When a breaker opens, an arc burns between its contacts and must climb into a stack of splitter plates above. This part leads the arc's foot upward from the fixed contact. Each of three poles has one, so 9,000 a year.

Measure from the top front edge of the copper block that carries the fixed contact.

- The block's top is 40 mm wide and 15 mm deep, with an M4 thread 9 mm behind the edge. An insulating wall rises 15 mm behind it.
- The arcing pad's face stands 3 mm in front of the block, and its top is 4.5 mm below the edge. Moving contacts strike this face and nothing else.
- The last splitter plate is 7.4 mm in front. Its notch is 42 mm wide at the bottom and narrows to 4 mm at a height of 41.5 mm.
- The arc chute's shell starts 43.9 mm up.
- The part carries the arc of a 65 kA fault until current zero.

The arc's foot needs an unbroken metal path from the contact up to the plates. A bent strip gives it one: a foot on the copper block and an upright 42 mm high. It ends 1.9 mm below the chute's shell, about where the plates' notch is narrowest.

The upright's face stands 2 mm in front of the block, which is 1 mm behind the arcing pad's face, so the moving contacts can't strike it. The bend has a 4 mm outer radius, which gives the arc a round step to climb.

It is 30 mm wide, inside the 42 mm mouth of the notch. One M4 screw holds it through a 4.5 mm hole. The foot ends 0.5 mm from the wall behind, which stops it from turning more than about 3°.

DC01 steel, 2 mm thick, melts at a much higher temperature than copper and costs little. It is pierced and folded in a progressive die, then nickel plated against rust.

The model, in build123d:

```python
"""Arc runner."""

import math
from functools import cache
from build123d import *

def polar(centre, radius, angle):
    return (centre[0] + radius * math.cos(math.radians(angle)), centre[1] + radius * math.sin(math.radians(angle)))


def heading(a, b):
    return math.degrees(math.atan2(b[1] - a[1], b[0] - a[0]))


def corners(points):
    """Each corner of an outline: its place, its radius, the heading into it and the turn that it makes."""
    for before, here, after in zip([points[-1], *points], points, [*points[1:], points[0]]):
        way = heading(before, here)
        yield here[:2], here[2] if len(here) > 2 else 0, way, (heading(here, after) - way + 180) % 360 - 180


CLEAR = {3: 3.4, 4: 4.5, 5: 5.5, 6: 6.6}  # clearance holes by thread size; this part's screw has no lock washer, so it goes in with thread glue
RUNNER_T = 2
RUNNER_SCREW = 9
CUT = Mode.SUBTRACT
PLANES = {"x": lambda at: Plane.YZ.offset(at), "y": lambda at: Plane.XZ.offset(-at), "z": lambda at: Plane.XY.offset(at)}
RIGHT = (1, 0, 0)
REAR = (0, 1, 0)
UP = (0, 0, 1)
AXES = {"x": RIGHT, "y": REAR, "z": UP}


def outline(points):
    """A face through corners (u, v) or (u, v, radius)."""
    if sum(turn for *_, turn in corners(points)) < 0:
        points = points[::-1]
    runs = []
    for at, r, way, turn in corners(points):
        half = math.radians(abs(turn) / 2)
        crown = polar(at, r / math.cos(half) - r, way + turn / 2 + math.copysign(90, turn))
        runs.append([polar(at, -r * math.tan(half), way), crown, polar(at, r * math.tan(half), way + turn)] if r else [at])
    edges = []
    for run, following in zip(runs, [*runs[1:], runs[0]]):
        edges += [Edge.make_three_point_arc(*run)] if len(run) > 1 else []
        edges += [Edge.make_line(run[-1], following[0])] if math.dist(run[-1], following[0]) > 1e-6 else []
    return Face(Wire(edges))


def prism(axis, points, start, end, mode=Mode.ADD):
    extrude(PLANES[axis](start) * outline(points), amount=end - start, dir=AXES[axis], mode=mode)


def rounds(axis, d, centres, start, end, mode=Mode.ADD, draft=0):
    """Bosses or holes along an axis, d across at start."""
    length, way = abs(end - start), Vector(AXES[axis]) * math.copysign(1, end - start)
    seats = [Plane(PLANES[axis](start).from_local_coords(c), z_dir=way) for c in centres]
    small = d / 2 - length * math.tan(math.radians(draft))
    add([Solid.make_cone(d / 2, small, length, seat) if draft else Solid.make_cylinder(d / 2, length, seat) for seat in seats], mode=mode)


def bores(axis, d, centres, start, end, draft=0):
    rounds(axis, d, centres, start, end, CUT, draft)


def folded(axis, path, start, end, t, r=None):
    """Sheet of thickness t bent along its middle line path, with the inside radius r (t if not given)."""
    r, ways = r or t, [heading(a, b) for a, b in zip(path, path[1:])]
    faces = {1: [], -1: []}
    for at, way, onward in zip(path, [ways[0], *ways], [*ways, ways[-1]]):
        turn = (onward - way + 180) % 360 - 180
        for hand, face in faces.items():
            face.append((*polar(at, hand * t / 2 / math.cos(math.radians(turn / 2)), way + turn / 2 + 90), 0 if abs(turn) < 1e-6 else r if hand * turn > 0 else r + t))
    prism(axis, faces[-1] + faces[1][::-1], start, end)


@cache
def make_arc_runner():
    with BuildPart() as runner:
        folded("x", [(14.5, 1), (-1, 1), (-1, 42)], -15, 15, RUNNER_T)
        bores("z", CLEAR[4], [(0, RUNNER_SCREW)], 0, RUNNER_T)
    return runner.part


result = make_arc_runner()
```
